The clamping leaf of a folding machine is a welded box beam. A plate closes each end and carries the leaf's rear pivot and the stud by which it is pulled down. 600 a year.

Datum: the rear pivot's centre, on the beam's end face.

- Pivot: a wheel with a journal of 31.95 mm diameter, 15 mm long, entered from the beam side, where its 50 mm flange stays. It is turned to adjust the machine, then locked at any angle from behind.
- Stud: 24.95 mm diameter, 137 mm ahead and 13.8 mm below.
- Beam: its lowest front corner is 115 mm ahead and 3 mm above; its front slopes up and back at 51 degrees; a shelf lies 28 mm above.
- A fixed upright stands 17 mm outside the beam's end; the bed is 68 mm below.
- Load: up to 13 kN down on the stud, 29 mm outside the beam's end.
- Dry workshop, weldable steel neighbours.

The wheel's journal is 15 mm long, so the plate is 15 mm thick, which leaves 2 mm to the upright. I cut it by laser from S235 and finish both bores on the mill, because a laser-cut hole is no seat for a pivot.

The outline is 183 × 112 mm. It runs from 21 mm ahead of the stud's centre to 25 mm behind the pivot, its front upper edge follows the beam's 51 degree slope, and its underside clears the bed by 26 mm. Corners are rounded to 4 mm.

Behind the pivot bore 9 mm of metal is left. An M8 thread runs through it from the rear edge, so a cap screw can press on the wheel at any angle.

The stud's load acts 21.5 mm from the plate's middle, a moment of 280 N m that bends the plate out of its plane. I estimate about 160 MPa there, still to be tested. The plate is welded to the beam's ends and painted.

CAD program (FreeCAD, mm):

```python
"""End plate. x runs back and y up; the rear pivot's centre is at x = 200, y = 394, and z = 0 is the middle of the thickness."""

import FreeCAD as App
import Part
from FreeCAD import Vector
from math import cos, radians, sin

SIDE_T = 15  # thickness
CORNER_R = 8
SLOPE = 51
END_REAR, END_TOP, END_BOTTOM, END_FRONT, END_BROW, END_CHIN = 225, 464, 352, 42, 386, 16
PIVOT_Y, PIVOT_Z = 200, 392
WHEEL_D = 32
WHEEL_THROW = 2
LINK_Y = 65
HUB_Z = 393
THROW = 13
PAST_CENTRE = 2
LEVER_RISE = 21
LEVER_SHUT = 10  # rise of the clamping lever when shut, in degrees
STUD_D = 25
LOCK_M = 8
SIN, COS = sin(radians(SLOPE)), cos(radians(SLOPE))
TO_SHUT = LEVER_RISE - LEVER_SHUT
STUD_Y, STUD_Z = LINK_Y - THROW * sin(radians(TO_SHUT - PAST_CENTRE)), HUB_Z - THROW * cos(radians(TO_SHUT - PAST_CENTRE))
WHEEL_Z = PIVOT_Z + WHEEL_THROW

brow = END_FRONT + (END_TOP - END_BROW) * COS / SIN

points = [(END_FRONT + END_CHIN, END_BOTTOM), (END_REAR, END_BOTTOM), (END_REAR, END_TOP), (brow, END_TOP),
          (END_FRONT, END_BROW), (END_FRONT, END_BOTTOM + END_CHIN)]
outline = Part.makePolygon([Vector(x, y, -SIDE_T / 2) for x, y in points + points[:1]])
plate = Part.Face(outline).extrude(Vector(0, 0, SIDE_T))
corners = [e for e in plate.Edges if abs(e.Vertexes[0].Z - e.Vertexes[-1].Z) > SIDE_T / 2]
plate = plate.makeFillet(CORNER_R / 2, corners)

stud = Part.makeCylinder(STUD_D / 2, SIDE_T + 2, Vector(STUD_Y, STUD_Z, -SIDE_T / 2 - 1))
wheel = Part.makeCylinder(WHEEL_D / 2, SIDE_T + 2, Vector(PIVOT_Y, WHEEL_Z, -SIDE_T / 2 - 1))
lock = Part.makeCylinder(LOCK_M / 2, END_REAR - PIVOT_Y + 1, Vector(PIVOT_Y, WHEEL_Z, 0), Vector(1, 0, 0))

result = plate.cut(stud).cut(wheel).cut(lock)
Part.show(result)
```
